A spinning laser head on a robot's deck needs a guard that also works a switch when low furniture pushes it.

- Datum: the head's axis; x forward, z from the floor.
- Head: radius 30.5 mm up to z = 96, with a shoulder of radius 33.3 at z = 79.5 to 81. Its beam sweeps all round between z = 84.5 and 93.5.
- Deck: top at z = 82, with a round hole of radius 40.
- The guard tips back 1.4° about a cross axis at x = 32.5, z = 71. Slots 4.16 mm wide await it at y = ±25.2 to ±27.7.
- At x = −43.5, z = 71, a spring of 5.2 mm bore pushes up at y = 11, and a switch lever waits near y = −10. Fixed stops lie above at z = 73.5. A fixed peg inside the spring, its top at z = 66.6, ends the tilt.
- The robot can push with 28 N. Top no higher than z = 115.
- 60,000 a year.

The beam must get out, so the guard is mostly openings. They run from z = 82 to 96.5, between three posts 5 mm wide, each hiding only about 8° of the view. With 28 N shared by three posts 14 mm high, each bends at 9.3 × 14 / 2 = 65 N·mm, or about 12 MPa in a 5 × 2.5 mm section. PC-ABS takes that and the knocks.

The cap is 74 mm across and ends at z = 101. Its ceiling is 2.5 mm above the head. Tipping lowers the rear by 1.5 mm, so 1 mm remains. Beside the shoulder it has 1.4 mm.

Two 4 mm trunnions on webs form the hinge. Two ears at the rear, 76 mm from it, turn the small tilt into 1.9 mm of travel. One has a 4.4 mm peg for the spring, 2.5 mm long so that it lands on the fixed peg at 1.4°, and the other works the switch.

The mould parts through the trunnions, and three slides form the openings.

The model, in FreeCAD:

```python
"""Turret cap."""

import math
import FreeCAD as App
import Part
from FreeCAD import Vector

RIB_DRAFT = 0.7
WALL = 2.5
ROOT = 1.2  # the radius in which the ceiling meets the wall inside
DECK = 82
CAP_R = 37
CAP_TOP = 101
CAP_RIM = 96.5
POST_W = 5
POST_ANGLE = 60
CAP_TICKS = 90
EAR_Z = 71
EAR_R = 46
EAR_ANGLES = (45, -45, 180)
TRUNNION_D = 4
SADDLE = (25.2, 27.7)
TAIL = (-43.5, 11)
TAIL_PEG = 2.5

AXIS = Vector(0, 0, 1)
SLOPE = math.tan(math.radians(RIB_DRAFT))
TRUNNION_X = EAR_R * math.cos(math.radians(EAR_ANGLES[0]))


def tub(r_mouth, r_floor, mouth, floor, r):
    """A cone whose floor meets its walls in a radius: a pocket, or the outside of one."""
    cone = Part.makeCone(r_mouth, r_floor, floor - mouth, Vector(0, 0, mouth))
    return cone.makeFillet(r, [e for e in cone.Edges if e.CenterOfMass.z > floor - 0.01])


def tail(x, y, r):
    """A tail with a round end at x, y that runs into the cap."""
    end = Part.Arc(Vector(x, y + r, EAR_Z), Vector(x - r, y, EAR_Z), Vector(x, y - r, EAR_Z)).toShape()
    sides = Part.makePolygon([
        Vector(x, y - r, EAR_Z),
        Vector(0.7 * x, y - r, EAR_Z),
        Vector(0.7 * x, y + r, EAR_Z),
        Vector(x, y + r, EAR_Z),
    ])
    return Part.Face(Part.Wire([end] + sides.Edges)).extrude(Vector(0, 0, WALL))


def cap_windows():
    """The three openings between the posts, right, front and left, each as its slide draws it."""
    inner, outer, half = CAP_R - WALL - 0.5, CAP_R + 0.5, POST_W / 2
    profile = [(inner, DECK + 0.5), (outer, DECK), (3 * CAP_R, DECK - 1.5),
               (3 * CAP_R, CAP_RIM + 1.5), (outer, CAP_RIM), (inner, CAP_RIM - 0.5)]
    # the seam of the groove lies in the rear post
    wire = Part.makePolygon([Vector(-r, 0, z) for r, z in profile + profile[:1]])
    groove = Part.Face(wire).revolve(Vector(0, 0, 0), AXIS, 360)

    start, length = inner - 2, 4 * CAP_R - (inner - 2)
    post = Part.makeBox(length, 2 * half + 2.4, CAP_RIM - DECK + 6, Vector(start, -half - 1.2, DECK - 3))
    for y in (half, -3 * half):
        opening = Part.makeBox(length, 2 * half, CAP_RIM - DECK - 1, Vector(start, y, DECK + 0.5))
        opening = opening.makeFillet(1.5, [e for e in opening.Edges if e.BoundBox.XLength > 1])
        post = post.cut(opening)
    return groove.cut([post.rotated(Vector(0, 0, 0), AXIS, a) for a in (POST_ANGLE, -POST_ANGLE, 180)])


cap = tub(CAP_R + (CAP_TOP - EAR_Z) * SLOPE, CAP_R, EAR_Z, CAP_TOP, 1)

# two trunnions on webs, and two tails: one for the spring, with its peg, and one for the switch
web_y = SADDLE[0] - 0.4
features = [Part.makeBox(9.4, web_y - 10, WALL, Vector(TRUNNION_X - 7, y, EAR_Z)) for y in (10, -web_y)]
features += [tail(TAIL[0], side * TAIL[1], 4) for side in (1, -1)]
features.append(Part.makeCone(2.2, 2.2 + TAIL_PEG * SLOPE, TAIL_PEG, Vector(TAIL[0], TAIL[1], EAR_Z - TAIL_PEG)))
for side in (1, -1):
    features.append(Part.makeCylinder(
        TRUNNION_D / 2,
        (SADDLE[1] - 0.2) - (SADDLE[0] - 6),
        Vector(TRUNNION_X, side * (SADDLE[0] - 6), EAR_Z),
        Vector(0, side, 0),
    ))
cap = cap.fuse(features).removeSplitter()

pocket_r = CAP_R - WALL + 0.35
ceiling = CAP_TOP - WALL
cap = cap.cut(tub(pocket_r, pocket_r - (ceiling - EAR_Z) * SLOPE, EAR_Z, ceiling, ROOT))
cap = cap.cut(Part.makeCylinder(CAP_R - 2, 0.3, Vector(0, 0, CAP_TOP - 0.3)))
cap = cap.cut(cap_windows())

tick = Part.makeBox(3.9, 0.8, 0.55, Vector(CAP_R - 6.5, -0.4, CAP_TOP - 0.55))
cap = cap.cut([tick.rotated(Vector(0, 0, 0), AXIS, 360 * k / CAP_TICKS) for k in range(CAP_TICKS)])

result = cap.removeSplitter()
Part.show(result)
```
